A robot's connector box is closed by a flat steel plate that comes off for battery changes. The joint needs a seal against coolant splash, 300 a year. Dimensions are from the middle of the plate.

- Plate and box rim are both 240 × 134 mm outside.
- The rim's long sides are lips 18 mm wide, narrowed to 12 mm between x = -98 and 14. Its short ends are only the 2 mm edges of the walls.
- Six M4 screws at x = -110, 30 and 110, y = ±57 pull the plate down on spacer washers, 7 mm across and 1 mm thick, which set the gap.
- Other screws stand inside the rim at y = ±51.5 and must stay clear.
- The seal must survive handling and repeated opening.

With the gap held at 1 mm by the washers, 1.5 mm closed-cell foam is squeezed by a third, however hard the screws are tightened. It is cut from sheet by laser, so there is no die to pay for.

The outline follows the plate. The opening is 228 × 110 mm, which leaves 12 mm along the lips and keeps clear of the inner screws. At the ends the band is 6 mm wide although the wall under it is only 2, because a 2 mm strip of foam would tear in the hand.

Each washer sits in a 7 mm hole. At y = 57 that hole would break through the band's inner edge at 55 and let coolant creep down the screw into the box. A 14 mm eye round each hole keeps 3.5 mm of foam about the washer.

CAD program (CadQuery, mm):

```python
"""Plate gasket."""

import cadquery as cq

BOX_WIDE, BOX_HIGH = 240, 134
GASKET, GASKET_FITTED = 1.5, 1
GASKET_WASHER = (4.3, 7, GASKET_FITTED)  # each screw clamps on one, and so sets the foam's squeeze
PLATE_SCREWS = [(y, z) for y in (-110, 30, 110) for z in (-57, 57)]
SOCKETS = [(-76, 0), (-8, 0)]  # power and signal
LIP_NOTCH = (SOCKETS[0][0] - 22, SOCKETS[1][0] + 22, 55)  # clears the sockets' screws

window = (
    cq.Workplane("XY")
    .rect(BOX_WIDE - 2 * 6, 2 * LIP_NOTCH[2])
    .extrude(GASKET)
    .edges("|Z")
    .fillet(3)
)

gasket = (
    cq.Workplane("XY")
    .rect(BOX_WIDE, BOX_HIGH)
    .extrude(GASKET)
    .edges("|Z")
    .fillet(3)
    .cut(window)
)
gasket = gasket.union(cq.Workplane("XY").pushPoints(PLATE_SCREWS).circle(14 / 2).extrude(GASKET))
gasket = gasket.cut(cq.Workplane("XY").pushPoints(PLATE_SCREWS).circle(GASKET_WASHER[1] / 2).extrude(GASKET))

result = gasket
```
